- Slides in a gripper's body and carries a round outer jaw with its finger; 10 mm travel, greased.
- Datum: the jaw's travel axis, gripped position, radius from the gripper's centre.
- Body: slot 22 wide, floor at -7; grooves 28 wide and 3.5 high, from -4 and +4 up. From radius 42.5 outward the floor drops to -12. The jaw enters along its axis through a ⌀32 bore.
- Hub: T-slots at 45°, head 13 x 5, neck 7, under 5 mm lips. Their floor crosses the axis at radius 18.5 and leans inward toward the top.
- Outer jaw, at radius 56: pocket 20 x 12 x 2.2 with R3.2 corners, M6 x 20 screw on the axis reaching in to radius 47.5. Its end face is relieved within ±7.5 of the axis.
- Load at 8 bar: 1,020 N outward, 39 mm above the axis; the hub pulls down with 1,270 N.
- 900 a year.

The finger's load tries to tip the outer jaw off this one with 1,020 x 39 = 39.8 N m, so the joint between them sets the shape. The two touch only beyond 7.5 mm from the axis. The slide itself ends at -6.5, so without more there would be no contact below the key. A spur carries the end face down to -11.5 and makes it symmetrical. Keeping the upper pad shut then takes about 6 kN, which an M6 of class 12.9 gives twice over.

A key of 19.96 x 11.96 mm locates the outer jaw both ways. Its 3.5 mm chamfers clear the pocket's round corners.

Two ribs a side, 27.93 mm over all, share the guide load. Their corners lie 15.84 mm from the axis and just pass the 16 mm radius bore. Ribs, hook and key are milled in one piece of 16MnCr5, case-hardened and ground. The thread stays soft.

CAD program (CadQuery, mm):

```python
"""Base jaw, gripped: x is the radius from the gripper's centre, z the height above the gripper's seat; the travel axis lies at z = 42."""

import cadquery as cq
from math import sqrt

ROOT2 = sqrt(2)
PITCH = {2.5: 0.45, 3: 0.5, 4: 0.7, 5: 0.8, 6: 1, 8: 1.25}
ARM_Z = 23
TOP = 61
JAW_Z = (ARM_Z + TOP) / 2
SHUT = 1.5  # stroke left when a part is gripped
SLOT_Z = 35
GUIDE_W, GUIDE_ZS, GUIDE_H, GUIDE_PLAY, JAW_W = 28, (38, 46), 3.5, 0.07, 21.2  # two ribs a side; the jaw's phosphate and the body's hard anodising take up 0.04 of the play
HUB_LIFT = 0.5
HUB_Z = SLOT_Z + HUB_LIFT + SHUT
RAMP_R = 23.5  # floor of the hub's T-slots at its underside
HOOK_W, HOOK_T, NECK_W, LIP_T, HOOK_PLAY, HOOK_SIDE = 13, 5, 7, 5, 0.03, 0.2
SHOULDER = HOOK_T + LIP_T + HOOK_SIDE
HOOK_LEAD = (1.2, 1.8)
JAW_LOW, JAW_TOP, JAW_NOSE, JAW_END = 35.5, 53.5, 7.5, 56
SPUR_R, SPUR_Z, SPUR_FILLET = 49.5, 30.5, 4.2  # bears on the outer jaw below its screw, against the finger's moment
RIB_W, RIBS = GUIDE_W - GUIDE_PLAY, [(z + GUIDE_PLAY / 2, z + GUIDE_H - GUIDE_PLAY / 2) for z in GUIDE_ZS]
RIB_LEAD, RIB_LEAD_L = 0.5, 2.5
KEY = (20, 12)
KEY_H = 2
KEY_PLAY = 0.04
KEY_CORNER = 3.5
JAW_THREAD = 12


def core_depth(d, thread):
    return round(thread + 2 * PITCH[d], 1)


def tapped(body, place, d, thread):
    return (
        body.copyWorkplane(cq.Workplane("YZ", origin=place))
        .pushPoints([(0, 0)])
        .hole(d, thread)
        .pushPoints([(0, 0)])
        .hole(d - PITCH[d], core_depth(d, thread))
    )


def ramp(depth):
    """Radius plus height, on the 45 degree plane that lies so far outside the floor of the hub's T-slots."""
    return RAMP_R + HUB_Z + depth * ROOT2


def jaw_profile(depth):
    """The corners of a base jaw's side from that ramp outward."""
    k = ramp(depth)
    nose = [(k - JAW_TOP, JAW_TOP)] if k - JAW_TOP >= JAW_NOSE else [(JAW_NOSE, JAW_TOP), (JAW_NOSE, k - JAW_NOSE)]
    return [(k - JAW_LOW, JAW_LOW), (JAW_END, JAW_LOW), (JAW_END, JAW_TOP), *nose]


def jaw_side(depth):
    """The same with the spur."""
    toe, _, *top = jaw_profile(depth)
    return [toe, (SPUR_R, JAW_LOW), (SPUR_R, SPUR_Z), (JAW_END, SPUR_Z), *top]


def hook_back():
    """The flank of a hook that the hub's lips pull on, from below, and its lead-in."""
    k, (run, rise) = ramp(HOOK_T - HOOK_PLAY), HOOK_LEAD
    bend = JAW_TOP - rise
    return [(k - JAW_LOW, JAW_LOW), (k - bend, bend), (k - JAW_TOP - run, JAW_TOP)]


def hook_profile():
    heel, _, _, *nose = jaw_profile(HOOK_PLAY)
    return [heel, *hook_back(), *nose]


def rib_back(top):
    """The upper face of a guide rib, from the jaw's end, and its lead-in."""
    tip = ramp(SHOULDER) - top
    return [(JAW_END, top), (tip + RIB_LEAD_L, top), (tip + RIB_LEAD, top - RIB_LEAD)]


def rib_profile(low, top):
    return [(ramp(SHOULDER) - low, low), (JAW_END, low), *rib_back(top)]


def plate(profile, width):
    return cq.Workplane("XZ").polyline(profile).close().extrude(width / 2, both=True)


jaw = (
    plate(jaw_side(SHOULDER), JAW_W)
    .edges(cq.selectors.NearestToPointSelector((SPUR_R, 0, JAW_LOW)))
    .fillet(SPUR_FILLET)
)
for profile, width in (
    *[(rib_profile(*rib), RIB_W) for rib in RIBS],
    (jaw_profile(HOOK_PLAY), NECK_W - 2 * HOOK_SIDE),
    (hook_profile(), HOOK_W - 2 * HOOK_SIDE),
):
    jaw = jaw.union(plate(profile, width))

rib_chamfer = (
    cq.Workplane("XY")
    .box(JAW_END, RIB_LEAD * ROOT2, RIB_LEAD * ROOT2)
    .rotate((0, 0, 0), (1, 0, 0), 45)
    .rotate((0, 0, 0), (0, 1, 0), 45)
)
for y in (RIB_W / 2, -RIB_W / 2):
    jaw = jaw.cut(rib_chamfer.translate((ramp(SHOULDER) - JAW_Z, y, JAW_Z)))

key = (
    cq.Workplane("YZ", origin=(JAW_END, 0, JAW_Z))
    .rect(*(size - KEY_PLAY for size in KEY))
    .extrude(KEY_H)
    .edges("|X")
    .chamfer(KEY_CORNER)
)
jaw = jaw.union(key)
jaw = tapped(jaw, (JAW_END + KEY_H, 0, JAW_Z), 6, JAW_THREAD)

result = jaw
```
